Please design the front end wall of a cart's chassis box. Datum: middle of the wall's outer face, at the box's underside.

- The box sides are 1.5 mm steel sheet with outer faces 360 mm apart. They end 40 mm behind the datum, and your part closes the gap to them.
- The floor plate fits inside the wall, and the cover above has 30 mm corner radii. The rim that its seal presses on is 90.1 mm up.
- A radio looks forward from a recess welded behind the wall. The recess meets you at an opening 133 mm wide at a height of 7.5 mm, widening to 164 mm at the rim, where it stays open.
- A sill plate is welded behind the opening's lower edge.

Two tabs for cover screws are welded inside, 126 mm to either side. Otherwise the wall carries only the seal's pressure and knocks. Use is indoors with occasional drips, and hands will touch the edges. We need 300 a year.

The wall has to continue two box sides round 30 mm corners and leave a wide gap for the radio. I make it from one strip of 1.5 mm DC01, the same gauge as the sides, so the weld joins equal thicknesses. Bare DC01 would rust from the drips, so the box is powder-coated once it is welded.

The strip is laser cut flat, opening included, and its two corners are rolled to 30 mm outside. Each end wraps back 40 mm, so 10 mm of straight leg remains beyond the curve. The butt weld to the box side then lies on flat metal. A flat plate would put that weld on the visible corner.

The opening runs out through the rim and leaves a band only 7.5 mm high below it. That band is weak alone, but the floor and the sill are welded behind it. The opening's lower corners have a 6 mm radius. All cut edges are broken by 0.2 mm for hands.

CAD program (build123d, mm):

```python
"""Nose wall."""

from build123d import *

EDGE_BREAK = 0.2  # sheet too large to tumble is brushed to this where a hand meets its cut edges
SHEET = 1.5
BOX_W, BOX_R, BOX_Z, COVER_Z = 360, 30, 206, 299
GASKET_GAP = 1.4
RIM_Z = COVER_Z - SHEET - GASKET_GAP
WALL_H = RIM_Z - BOX_Z
WALL_LEG = 40  # how far the wall wraps round to the box sides
MOUTH_TOP = 164
MOUTH_LOW = 133
MOUTH_R = 6
SILL_Z = 213.5


def strip(points, thickness, radius):
    """The section of a bent sheet: its outside runs through the points, and the metal lies to their left."""
    outside = [Vector(p) for p in points]
    lefts = [Vector(a.Y - b.Y, b.X - a.X).normalized() for a, b in zip(outside, outside[1:])]
    inside = [p + (m + n) * thickness / (1 + m.dot(n)) for p, m, n in zip(outside, lefts[:1] + lefts, lefts + lefts[-1:])]
    with BuildSketch() as section:
        Polygon(*outside, *inside[::-1], align=None)
        for corners, r in ((outside, radius + thickness), (inside, radius)):
            fillet([section.vertices().sort_by_distance(p)[0] for p in corners[1:-1]], r)
    return section.sketch


def cut_edges(part, thickness):
    """The edges of a sheet piece along which the cut meets its two sides."""
    faces = {}
    for face in part.faces():
        for edge in face.edges():
            faces.setdefault(edge, []).append(face)
    square = [edge for edge, pair in faces.items() if len(pair) == 2 and abs(pair[0].normal_at(edge @ 0.5).dot(pair[1].normal_at(edge @ 0.5))) < 0.5]
    return ShapeList(edge for edge in square if abs(edge.length - thickness) > 0.001)


def end_wall():
    """Its outer face lies on y = 0 and looks toward -y."""
    with BuildPart() as wall:
        with BuildSketch():
            add(strip([(-BOX_W / 2, WALL_LEG), (-BOX_W / 2, 0), (BOX_W / 2, 0), (BOX_W / 2, WALL_LEG)], SHEET, BOX_R - SHEET))
        extrude(amount=WALL_H)
    return wall.part


edge = EDGE_BREAK

sill = SILL_Z - BOX_Z
with BuildPart() as wall:
    add(end_wall())
    with BuildSketch(Plane.XZ) as mouth:
        Polygon((-MOUTH_LOW / 2, sill), (MOUTH_LOW / 2, sill), (MOUTH_TOP / 2, WALL_H), (-MOUTH_TOP / 2, WALL_H), align=None)
        fillet(mouth.vertices().group_by(Axis.Y)[0], MOUTH_R)
    extrude(amount=-SHEET, mode=Mode.SUBTRACT)
    if edge:
        chamfer(cut_edges(wall.part, SHEET), edge)

result = wall.part
```
